When the front tip carrier of a pipette slides back, the rear one must come forward by the same amount. A pinion between two racks does this; this rack belongs to the front carrier. 4,000 a year.

Coordinates in mm from the front carrier's axis with the row open: x to the right, y forward; z is up from the fittings' ends.
- Carrier: a tower 6.4 square, which moves 18.2 back.
- Pinion: fixed axis at x 8.5, y −49.7; 12 teeth, module 0.5, 20°, profile shift +0.3, width 2.5 from z 26.5. Backlash allowance on the rack: 0.03.
- The rear carrier's rack fills the pinion's inner side, x 3.2 to 5.9.
- Track floor at z 26.4; carrier bushes above z 29.1.
- A body rib, 1.3 thick at y −49.7, can back the rack at x 13.85.
- Tooth force: at most 6 N.

The pinion's inner side is taken, so this rack has to pass outside it. An eye holds the carrier's tower with 0.02 mm a side. From there a 7 mm wide arm crosses to the right, and a long bar runs back past the pinion.

The bar is slender, 2.6 mm where it has no teeth. The teeth push it outward with 6 N × tan 20° = 2.2 N, which over 43 mm would bend it by more than 5 mm and lose the mesh. I therefore put its back at x 13.75, 0.1 mm from the body's rib. It ends 3.5 mm behind the pinion's axis, so the rib backs it even with the row open.

In use the pinion meets the stretch from 31.5 to 49.7 mm behind the eye's centre. Sixteen tooth gaps, centred from 27.7 to 51.3 mm, cover that with some to spare.

The whole rack is 2.5 mm thick, to run between floor and bushes with 0.1 mm each way. Acetal slides well there, and a flat shape like this needs only a straight-pull mould.

CAD program (OpenSCAD, mm):

```openscad
// Front rack. Its eye takes an end carrier's tower. The rear one (1) reaches forward inside the pinion, the front one (-1) back outside it.
// They are in time when, with the row open, a tooth of the pinion points straight into a gap of each.
// Here z = 0 is the rack's underside, which lies 26.5 above the fittings' ends.

$fn = 96;

CHANNELS = 8;
PITCH = 14.2;
ROW = [for (i = [0 : CHANNELS - 1]) ((CHANNELS - 1) / 2 - i) * PITCH];
TOWER = 6.4;
MODULE = 0.5;
TEETH = 12;
SHIFT = 0.3;
PRESSURE_ANGLE = 20;
BACKLASH = 0.03;
GEAR_W = 2.5;
PINION_X = 8.5;
PITCH_R = MODULE * TEETH / 2;
GEAR_BACK = 5.25;
way = -1;
eps = 0.01;

back = PINION_X - way * GEAR_BACK;
datum = PINION_X - way * (PITCH_R + SHIFT * MODULE);
step = PI * MODULE;
eye = TOWER / 2 + 1.3;
crest = datum + way * MODULE;
end = ROW[0] + 5.5 + 2 * way;

function flank(s, h) = [
    datum + way * h,
    s * (step / 4 + BACKLASH / 2 + h * tan(PRESSURE_ANGLE))
];

gap = [
    flank(-1, MODULE),
    flank(-1, -1.25 * MODULE),
    flank(1, -1.25 * MODULE),
    flank(1, MODULE)
];
toothed = [for (k = [-14 : 1], p = gap) [p[0], ROW[0] + k * step + p[1]]];
arm = way > 0
    ? [[back, 0], [crest, 0]]
    : [[back, 1 - eye], [0, 1 - eye], [0, eye - 1], [crest - 3, eye - 1], [crest, eye + 2]];

module bar() {
    outline = concat(arm, toothed, [[crest, end], [back + way * 0.6, end], [back, end - 1.5]]);
    polygon([for (p = outline) [p[0], way * p[1]]]);
}

module rack() {
    difference() {
        linear_extrude(GEAR_W)
            union() {
                bar();
                offset(r = 1) square(2 * eye - 2, center = true);
            }
        translate([0, 0, -eps])
            linear_extrude(GEAR_W + 2 * eps)
                square(TOWER + 0.04, center = true);
    }
}

rack();
```
